A small check valve in a prosthetic knee has a 3 mm steel ball and a light spring, 2.8 mm outside and 2.44 inside, in a chamber 3.5 mm across whose open end needs closing by a piece that lets air through. The same piece serves two valves: in one the ball shuts against it, in the other the spring stands on it. Measured from the chamber's open end, where the surrounding sleeve is 5 mm across, it may reach 3 mm inward; pressure is up to 10 bar, the air may be damp, and 1,600 are needed a year.

One end face has to do two jobs. A 2 mm air hole opens through a 45 degree cone to 2.5 at the inner end. A 3 mm ball touches such a cone at a diameter of 3 / √2 = 2.12, so it seals inside the cone. The flat ring left round the cone is where the spring stands, since its wire lies between 2.44 and 2.8.

The body is 3.52 mm for a light press in the 3.5 chamber. Air pushes it with at most 1 × 9.6 mm², about 10 N, so it needs no thread. The end tapers by 0.1 a side to start it straight. A rim, 5 across and 0.8 thick, lands on the sleeve and fixes the depth at 3 mm, and with it the ball's lift.

It is turned in brass, with cone, bore and outside in one chucking so that the ball sits true.

CAD program (build123d, mm):

```python
"""Valve seat. It shuts ball and spring into their chamber, and in one of the two valves the ball sits in its cone; z = 0 on its shoulder, at the chamber's open end, and z runs inward."""

import math
from build123d import *

LIGHT_PRESS = 0.02  # interference of the body in the chamber, on the diameter
CAGE_NOSE_D = 5
CHAMBER_D = 3.5
VALVE_SEAT_L, VALVE_SEAT_RIM, VALVE_SEAT_HOLE, VALVE_SEAT_MOUTH = 3, 0.8, 2, 2.5


def turn(p, angle):
    c, s = math.cos(math.radians(angle)), math.sin(math.radians(angle))
    return p[0] * c - p[1] * s, p[0] * s + p[1] * c


def plus(p, q):
    return p[0] + q[0], p[1] + q[1]


def minus(p, q):
    return p[0] - q[0], p[1] - q[1]


def heading(p):
    return math.degrees(math.atan2(p[1], p[0]))


def outline(*places):
    """A face through places listed anticlockwise: corners (u, v), rounded corners (u, v, radius) and centres (u, v, 0, radius) that it wraps round."""
    places = [(*p, 0, 0)[:4] for p in places]
    runs = []
    for p, q in zip(places, places[1:] + places[:1]):
        way = heading(minus(q, p)) - math.degrees(math.asin((q[3] - p[3]) / math.dist(p[:2], q[:2])))
        runs.append([plus(p, turn((0, -p[3]), way)), plus(q, turn((0, -q[3]), way)), way])
    for p, before, after in zip(places, runs[-1:] + runs, runs):
        back = p[2] * abs(math.tan(math.radians(after[2] - before[2]) / 2))
        before[1], after[0] = minus(before[1], turn((back, 0), before[2])), plus(after[0], turn((back, 0), after[2]))
    with BuildSketch() as sketch:
        with BuildLine():
            for run, after in zip(runs, runs[1:] + runs):
                if math.dist(run[0], run[1]) > 1e-6:
                    Line(run[0], run[1])
                if math.dist(run[1], after[0]) > 1e-6:
                    TangentArc(run[1], after[0], tangent=turn((1, 0), run[2]))
        make_face()
    return sketch.face()


def spun(*places):
    """The solid that an (r, z) outline sweeps about z."""
    with BuildPart() as solid:
        revolve(Plane.XZ * outline(*places), Axis.Z)
    return solid.part


r, rim, hole, mouth = (CHAMBER_D + LIGHT_PRESS) / 2, CAGE_NOSE_D / 2, VALVE_SEAT_HOLE / 2, VALVE_SEAT_MOUTH / 2

result = spun((hole, -VALVE_SEAT_RIM), (rim, -VALVE_SEAT_RIM), (rim, 0), (r, 0), (r, VALVE_SEAT_L - 0.5), (r - 0.1, VALVE_SEAT_L), (mouth, VALVE_SEAT_L), (hole, VALVE_SEAT_L - mouth + hole))
```
